A welding robot's cables rise through its main axis in a fixed tube, which must give them a clear way of at least 65 mm and keep gear grease off them. Measured up from the base's deck face, the neighbours are a 96 mm bore through the 26 mm deck, four M6 threads on a 118 mm circle inside a fixed ring of 171 mm bore, a turning ring of 110 mm bore from 17 mm up, a turning gear of 90 mm bore from 68 to 124 mm, and a lip seal for an 85 mm shaft from 128 to 138 mm, where the turret's top face lies. The seal turns round the tube at up to 170°/s, the cables twist inside by half a turn each way, and 800 tubes are needed a year.

The seal asks for an 85 mm outside, and that diameter also passes the gear with 2.5 mm all round. A 75 mm bore leaves a 5 mm wall and 10 mm more room than the cables need.

I turn it from C45 hollow bar, so that little metal is cut from the bore, and black it. The seal rubs at only π × 85 mm × 170/360 per second, or 0.13 m/s, so a fine-turned surface serves without hardening.

A flange of 136 mm, 8 mm thick, takes the four M6 screws. Their heads end 14 mm above the deck, 3 mm below the turning ring. Under the flange a 95.9 mm spigot, 24 mm long, centres the tube in the deck, which keeps the seal's lip evenly loaded. Grease could creep through the spigot's play of 0.05 mm all round, so the flange is set on the deck with liquid sealant. The top stands 18 mm above the turret's face, so grease or water lying there does not run in. Both ends of the bore have 3 mm chamfers, because the cables move against them.

CAD program (CadQuery, mm):

```python
"""Cable tube. z points up from the underside of the robot's base; the deck face is z = 200."""

import cadquery as cq

CLEARANCE = {4: 4.5, 5: 5.5, 6: 6.6, 8: 9, 10: 11, 12: 13.5, 16: 17.5, 20: 24}


def chamfered(profile):
    """The (radius, z) points of a turned section given as (diameter, z) or (diameter, z, chamfer)."""
    points, out = [cq.Vector(p[0] / 2, p[1]) for p in profile], []
    for k, (corner, here) in enumerate(zip(profile, points)):
        neighbours = (points[k - 1], points[(k + 1) % len(points)])
        out += [here + (n - here).normalized() * corner[2] for n in neighbours] if len(corner) > 2 else [here]
    return [(p.x, p.y) for p in out]


BASE_TOP = 205
J1_SEAT = BASE_TOP - 5
CABLE_TUBE = [(75, 176, 3), (95.9, 176, 1), (95.9, J1_SEAT), (136, J1_SEAT, 1), (136, J1_SEAT + 8, 1), (85, J1_SEAT + 8), (85, 356, 1.5), (75, 356, 3)]

result = (
    cq.Workplane("XZ")
    .polyline(chamfered(CABLE_TUBE))
    .close()
    .revolve(360, (0, 0, 0), (0, 1, 0))
    .copyWorkplane(cq.Workplane("XY", origin=(0, 0, J1_SEAT)))
    .polarArray(118 / 2, 45, 360, 4)
    .circle(CLEARANCE[6] / 2)
    .cutBlind(8)
)
```
